Design the soft body of a safety bumper for a vehicle that shares corridors with people. Two per vehicle, 48 a year.

Its back lies on a steel rail 1120 wide, which reaches 59 below and 56 above the bumper's middle. Measure depth from that face. Along its top and bottom edges the rail is bent, to an outside radius of 8 mm. A steel carrier, 1060 × 70 × 6 with 12 mm corners, is glued in flush with the back.

A switching strip, 1039 × 24 × 12, lies along the middle with its back at depth 64. Firm pads, 25 high and giving 30 kPa at 40 % compression, fill the space between carrier and strip.

The strip must switch at a light touch. The vehicle then runs on for up to 35 mm, and a 70 mm leg may feel at most 400 N. The face gets wiped and scuffed.

The force on the leg decides the material. I choose soft open-cell polyurethane, 10 kPa at 40 %. At 40 % the foam behind the leg gives 70 × 85 mm × 10 kPa = 60 N, and the pad 70 × 25 mm × 30 kPa = 53 N. Deeper travel and foam beside the leg add more. I estimate 250 N in all, which a test must confirm.

The body is 1120 × 110 and 88 deep. That puts 12 mm of foam ahead of the strip, little enough for it to switch early.

For 48 a year a mould doesn't pay, so the body is routed from a block, half of its depth from each side. From the back come a 6 mm pocket with 0.2 mm of glue gap round the carrier, and a channel 25 high and 76 deep for pads and strip. The front edges are rounded to 12 mm.

A sprayed polyurethane skin takes the wiping. The back stays bare, so that air can leave the cells. The rail covers most of it, but the rail's bends fall away from its top 7 mm and its bottom 4 mm, and there the air gets out.

CAD program (build123d, mm):

```python
"""Bumper foam. Soft open-cell polyurethane, 10 kPa at 40%, with a sprayed skin; its bare back, through which it breathes, lies on z = 0."""

from build123d import *

PLATE = 6
BUMPER_W = 1120
BUMPER_H = 110
BUMPER_DEPTH = 88
BUMPER_R = 12
CARRIER_W, CARRIER_H, CARRIER_R, GLUE_GAP = 1060, 70, 12, 0.2
STRIP_W, STRIP_H, STRIP_T, STRIP_COVER = 1040, 25, 12, 12  # length and height of the switching strip's channel, thickness of the strip, and the foam ahead of it
STRIP_SEAT = BUMPER_DEPTH - STRIP_COVER - STRIP_T
CUT = Mode.SUBTRACT

with BuildPart() as foam:
    with BuildSketch():
        RectangleRounded(BUMPER_W, BUMPER_H, BUMPER_R + 3)
    extrude(amount=BUMPER_DEPTH)
    fillet(foam.edges().group_by(Axis.Z)[-1], BUMPER_R)
    with BuildSketch():
        RectangleRounded(CARRIER_W + 2 * GLUE_GAP, CARRIER_H + 2 * GLUE_GAP, CARRIER_R)
    extrude(amount=PLATE, mode=CUT)
    with BuildSketch():
        SlotOverall(STRIP_W, STRIP_H)
    extrude(amount=STRIP_SEAT + STRIP_T, mode=CUT)  # channel for the switching strip

result = foam.part
```
